Carries and wires a load port's controls. Millimetres from the board's centre, seen from the solder side.

- Port: M3 fixings at corners and mid-sides of a 217 square; room 250 square.
- M3 card posts: x 16 and 64 at y −39 and 41; x −69 and 5 at y −67 and 7.
- Stacking connectors along y: 60-way receptacles (18.41,1), (61.59,1); 40-way plug (0,−30.5). Tails 0.6, four rows 1.905 apart, 2.54 steps, alternate rows shifted 1.27; receptacles' right row starts topmost, plug mirrored. Pegs 2.3, 3.6 beyond end tails.
- Latch headers to IEC 60603-13, three 50-way and the last 10-way, pins in two rows at 2.54 pitch; 2.4 fixing holes: (−107,51.5±39.38), (104.3,54±39.38), (55±39.38,−107.2), (−84±13.98,107.2).
- Three-pin jumpers, 0.64 square pins, 2.54 pitch. Along y: (−41,38.1), (−47.7,15.8), (−44.1,15.8), (−40.5,15.8), (−87.6,−71.3), (74.4,−12.2), (74.4,−30), (−11.5,−94.4). Along x: (−14.3,−76.8), (26.3,−76.8), (35.1,−76.8).
- Plugs pushed with 75 N; air 5 to 40 °C.
- 2,000 a year.

The board has to join many bought parts electrically and also take the push on the plugs. FR4, etched, drilled and routed, does both in one piece.

I make it 1.6 mm thick. Stiffness goes with the cube of thickness, so a 1.0 mm board would bend about four times as far under the same 75 N. All eight port fixings get a hole, which keeps the edge bays at 108.5 mm.

The outline is 228 mm square. That puts 5.5 mm outside the fixing centres and stays well inside the room.

Each hole follows what enters it:

- M3 fixings and posts: 3.2 mm.
- Connector tails: 0.8 mm, 0.2 mm over the tail for solder. The stagger leaves 1.49 mm between holes.
- Pegs: 2.4 mm, so each housing sits within 0.05 mm.
- Jumper pins: 1.0 mm, because a 0.64 mm square measures 0.91 mm across its corners.
- Latch header fixings: 2.4 mm, as given.

The latch headers' pins get 160 holes of 1.0 mm, because with fixing holes alone none of the four headers could be soldered in: two rows of 25 for each 50-way header and two rows of 5 for the 10-way, at 2.54 mm pitch. I set the rows 1.27 mm either side of the line through the fixing holes, for straight headers. That position has still to be checked against the header maker's drawing before the board is ordered.

The 40-way plug's pattern is mirrored against the receptacles'.

The part in build123d (millimetres):

```python
"""Main board."""

from build123d import *

BOARD, BOARD_T = 228, 1.6
MOUNT_PITCH, SCREW_HOLE = 108.5, 3.2  # the port's plate takes the standoffs with ISO metric M3 screws
CPU_SITE, CPU_POSTS = (40, 1), (48, 80)
OPTION_SITE, OPTION_POSTS = (-32, -30), (74, 74)
PITCH, FIXING_HOLE, FIXING_BEYOND = 2.54, 2.4, 8.9
HEADERS = {"host": ((-107, 51.5), 90, 50), "sensors": ((104.3, 54), 90, 50),
           "valves": ((55, -107.2), 0, 50), "mapper": ((-84, 107.2), 180, 10)}
CPU_WAYS, CPU_APART = 60, 17 * PITCH
OPTION_WAYS, OPTION_PLUG = 40, (0, -30.5)
TAIL_ROWS = 1.905
TAIL_HOLE = 0.8
PEG_BEYOND = 3.6
PEG_HOLE = 2.4
JUMPERS = [(-41, 38.1, 0), (-47.7, 15.8, 0), (-44.1, 15.8, 0), (-40.5, 15.8, 0), (-87.6, -71.3, 0), (-14.3, -76.8, 90),
           (26.3, -76.8, 90), (35.1, -76.8, 90), (74.4, -12.2, 0), (74.4, -30, 0), (-11.5, -94.4, 0)]
PIN_HOLE = 1


def corners(size, centre=(0, 0)):
    return [(centre[0] + i * size[0] / 2, centre[1] + j * size[1] / 2) for i in (-1, 1) for j in (-1, 1)]


def fixing_holes(centre, angle, ways):
    reach = Vector((ways / 2 - 1) * PITCH / 2 + FIXING_BEYOND, 0).rotate(Axis.Z, angle)
    return [(centre[0] + s * reach.X, centre[1] + s * reach.Y) for s in (-1, 1)]


def span(ways):
    return (ways / 2 - 1) * PITCH / 2


def tails(ways, hand=1):
    """Tails by pin number: a receptacle's seen from its solder side, or with hand = -1 a plug's."""
    return [(hand * (row - k % 2 + 0.5) * TAIL_ROWS, span(ways) / 2 - k * PITCH / 2)
            for row in (1, -1) for k in range(ways // 2)]


def pegs(ways):
    return [(0, s * (span(ways) / 2 + PEG_BEYOND)) for s in (-1, 1)]


MOUNTS = [(i * MOUNT_PITCH, j * MOUNT_PITCH) for i in (-1, 0, 1) for j in (-1, 0, 1) if i or j]
CARD_POSTS = corners(CPU_POSTS, CPU_SITE)
POSTS = CARD_POSTS + corners(OPTION_POSTS, OPTION_SITE)
FIXINGS = [p for header in HEADERS.values() for p in fixing_holes(*header)]
CARD_PLUGS = [(s * CPU_APART / 2, 0) for s in (-1, 1)]
SOCKETS = [(CPU_SITE[0] + x, CPU_SITE[1] + y) for x, y in CARD_PLUGS]
JUMPER_PLACES = [Location((x, y), angle) for x, y, angle in JUMPERS]


def stacking_holes(ways, hand=1):
    with BuildSketch() as holes:
        with Locations(tails(ways, hand)):
            Circle(TAIL_HOLE / 2)
        with Locations(pegs(ways)):
            Circle(PEG_HOLE / 2)
    return holes.sketch


with BuildPart() as board:
    with BuildSketch():
        Rectangle(BOARD, BOARD)
        with Locations(MOUNTS + POSTS):
            Circle(SCREW_HOLE / 2, mode=Mode.SUBTRACT)
        with Locations(FIXINGS):
            Circle(FIXING_HOLE / 2, mode=Mode.SUBTRACT)
        for centre, angle, ways in HEADERS.values():  # two rows of pins, midway between the fixings
            with Locations(Location(centre, angle)), GridLocations(PITCH, PITCH, ways // 2, 2):
                Circle(PIN_HOLE / 2, mode=Mode.SUBTRACT)
        with Locations(SOCKETS):
            add(stacking_holes(CPU_WAYS), mode=Mode.SUBTRACT)
        with Locations(OPTION_PLUG):
            add(stacking_holes(OPTION_WAYS, -1), mode=Mode.SUBTRACT)
        with Locations(JUMPER_PLACES), GridLocations(0, PITCH, 1, 3):
            Circle(PIN_HOLE / 2, mode=Mode.SUBTRACT)
    extrude(amount=BOARD_T)

result = board.part
```
